Inside a cart's welded steel frame, a partition must separate a dust-protected electronics compartment (IP52) from the open bay that holds motors and battery. It stands between two girders whose inner faces are 219.65 mm either side of centre, on a floor plate whose top is 41.8 mm above the ground, and meets an 8 mm wide sponge seal under the deck at 312.5 mm; the girders have slots for 24 mm high tabs centred at heights 100 and 240. The harness passes through three bought slit grommets for 118 × 44 mm openings with 12 mm corners, centred 274 mm up at −140, 0 and +140 mm; 800 partitions are needed a year.

Sealing governs this wall more than strength does. I cut it from 4.76 mm S235 plate, thick enough for a continuous weld to girders and floor, and give it no openings except the three grommet windows.

The windows lie high, where the harness runs under the deck. They leave 22 mm of plate between them and 16 mm above, so the top edge stays one unbroken line for the sponge seal. That edge is level with the girder-side deck support, and the deck presses the seal onto it.

Tabs at both heights enter the girders by 5 mm and hold the wall square while it is welded. The bottom corners are cut off by 3 mm, which clears the inside corner between girder and floor; the weld must then fill both cuts, or dust gets in through them. Laser cutting makes outline and windows in one operation, and the wall is powder-coated with the finished frame.

The part in CadQuery (millimetres):

```python
"""Bulkhead. Shuts a compartment off from the open bay of motors and battery; welded tight to girders and floor, with the deck's seal on its top edge.
Drawn flat: x runs across the frame from its centre, y is the height above the ground, and z the plate's thickness."""

import cadquery as cq

RIB_T = 4.76
WEB_T = 6.35
DECK_T = 9.53
HEIGHT = 322
DECK_Z = HEIGHT - DECK_T
WEB_Y = 226
BAY_Y = WEB_Y - WEB_T
FLOOR_Z = 37
FLOOR_TOP = FLOOR_Z + RIB_T
TAB = 5
TAB_L = 24
WALL_TABS_Z = (100, 240)
CABLE_SLOTS, SLOT_SIZE, TRUNK_Z = (-140, 0, 140), (118, 44), 274


def both_sides(*corners):
    """Corners, and their mirror images about x = 0."""
    return [*corners, *((-x, y) for x, y in corners[::-1])]


def windows(length, width, r, points):
    """Round-cornered windows, as a tool to cut from the plate."""
    return (
        cq.Workplane("XY")
        .pushPoints(points)
        .rect(length, width)
        .extrude(RIB_T)
        .edges("|Z")
        .fillet(r)
    )


def partition():
    """The blank of a wall between the girders, with locating tabs each centred on an edge."""
    return (
        cq.Workplane("XY")
        .polyline(both_sides((BAY_Y - 3, FLOOR_TOP), (BAY_Y, FLOOR_TOP + 3), (BAY_Y, DECK_Z)))
        .close()
        .extrude(RIB_T)
        .pushPoints(both_sides(*((BAY_Y, z) for z in WALL_TABS_Z)))
        .rect(2 * TAB, TAB_L)
        .extrude(RIB_T)
    )


result = partition().cut(windows(*SLOT_SIZE, 12, [(y, TRUNK_Z) for y in CABLE_SLOTS]))
```
